Inside the arm of a gantry, two rail blocks and a ball nut have to carry an upright tower that hangs outside, through a slot 33 mm high centred on the drive screw. From that axis the block faces are 15 mm left and the tower's bracket seats 18 mm right, just outside the arm; the blocks stand 39.5 mm apart along the arm, each 30 mm high, centred level with the axis, with four M3 threads on 12 × 21 mm, and the nut has an 18 mm body 21 mm long and two M3 screws 12 mm above and below. The 3.5 kg tower hangs 61 mm right of the axis, the probe may push up with 44 N, and the drive peaks at 37 N. Above the axis there is 21 mm of room inside the arm. One per machine, 200 a year.

I need a flat seat for the blocks and a pillar out through the slot, with the nut on the way. Milled from one piece of 6061-T6, bore and seats stay true to each other.

The plate is 68 × 33 × 5.5 mm, with a 1.5 mm shoulder along its top edge that rests on the blocks and sets the carriage level. The pillar is 30 mm high, which leaves 1.5 mm to the slot above and below. It is 21 mm wide: the nut's length, and as much as fits between the heads of the block screws.

The nut's bore is 18.3 mm, so the nut can find its own centre before its screws are tightened. The walls above and below are nearly 6 mm.

At the bore the tower's weight bends the pillar by only about 1 MPa, so stiffness and alignment set the sizes. Four M4 threads and two 3 mm dowel holes on the end face fix the bracket upright.

The model, in CadQuery:

```python
"""Y carriage. The drive screw's axis runs along y at x = 11, z = 496; right is +x, and the carriage's middle lies at y = 127."""

import cadquery as cq

PITCH = {3: 0.5, 4: 0.7, 5: 0.8, 6: 1, 6.35: 0.907, 10: 1, 16: 1.5, 20: 1.5}  # 6.35 is the 1/4-28 fluid port
CLEAR = {3: 3.4, 4: 4.5, 5: 5.5, 6: 6.6}
SMALL_DOWEL, PRESS = 3, -0.03
Y_BLOCK = (30, 39.3, 12, (12, 21), 3, 3)
NUT_FLOAT = 0.15
Y_SEAT_X = -16
Y_SCREW_X = 11
Y_SCREW_Z = 496
Y_CARRIAGE_Y, Y_CARRIAGE_HALF, Y_BLOCK_Y, PILLAR_HALF, Y_NUT_D, Y_NUT_SCREW = 127, 34, 19.75, 10.5, 18, 12
Y_SHOULDER_H = 1.5  # the rail lies on a shoulder of the arm, and a shoulder of the carriage on the blocks
Y_PLATE_X = (Y_SEAT_X + Y_BLOCK[2], 1.5)
Y_BLOCK_SCREWS = [(Y_CARRIAGE_Y + s * Y_BLOCK_Y + a * Y_BLOCK[3][0] / 2, Y_SCREW_Z + b * Y_BLOCK[3][1] / 2) for s in (-1, 1) for a in (-1, 1) for b in (-1, 1)]
BRACKET_X = (29, 38)
BRACKET_SCREWS = [(Y_CARRIAGE_Y + a, Y_SCREW_Z + b) for a in (-5.5, 5.5) for b in (-9, 9)]
BRACKET_DOWELS = [(Y_CARRIAGE_Y, Y_SCREW_Z + b) for b in (-12, 12)]  # they set the tower upright


def block(x, y, z):
    return cq.Workplane("XY", origin=(x[0], y[0], z[0])).box(x[1] - x[0], y[1] - y[0], z[1] - z[0], centered=False)


def holes(body, face, spots, d, depth):
    return body.copyWorkplane(face).pushPoints(spots).circle(d / 2).cutBlind(-depth)


def tapped(body, face, spots, d, depth):
    body = holes(body, face, spots, d, depth)
    return holes(body, face, spots, round(d - PITCH[d], 1), depth + 2 * PITCH[d])


def dowel_holes(body, face, spots, depth, fit, d):
    """Blind and reamed for a dowel; the drilled hole runs on below the reamer."""
    body = holes(body, face, spots, d + fit, depth)
    return holes(body, face, spots, round(d + fit - 0.15, 1), depth + 0.5)


Y_NUT_SCREWS = [(Y_SCREW_X, Y_SCREW_Z + s * Y_NUT_SCREW) for s in (-1, 1)]

ends, top = (Y_CARRIAGE_Y - Y_CARRIAGE_HALF, Y_CARRIAGE_Y + Y_CARRIAGE_HALF), Y_SCREW_Z + 18
plate_face = cq.Workplane("YZ", origin=(Y_PLATE_X[1], 0, 0))
bracket_face = cq.Workplane("YZ", origin=(BRACKET_X[0], 0, 0))
nut_face = cq.Workplane("XZ", origin=(0, Y_CARRIAGE_Y - PILLAR_HALF, 0))

carriage = (
    block(Y_PLATE_X, ends, (Y_SCREW_Z - 15, top))
    .union(block((Y_PLATE_X[0] - Y_SHOULDER_H, Y_PLATE_X[0]), ends, (Y_SCREW_Z + Y_BLOCK[0] / 2, top)))
    .union(block((Y_PLATE_X[1], BRACKET_X[0]), (Y_CARRIAGE_Y - PILLAR_HALF, Y_CARRIAGE_Y + PILLAR_HALF), (Y_SCREW_Z - 15, Y_SCREW_Z + 15)))
)
carriage = holes(carriage, plate_face, Y_BLOCK_SCREWS, CLEAR[3], Y_PLATE_X[1] - Y_PLATE_X[0])
carriage = holes(carriage, nut_face, [(Y_SCREW_X, Y_SCREW_Z)], Y_NUT_D + 2 * NUT_FLOAT, 2 * PILLAR_HALF)
carriage = tapped(carriage, nut_face, Y_NUT_SCREWS, 3, 7)
carriage = tapped(carriage, bracket_face, BRACKET_SCREWS, 4, 8.5)
carriage = dowel_holes(carriage, bracket_face, BRACKET_DOWELS, 6, PRESS, SMALL_DOWEL)

result = carriage
```
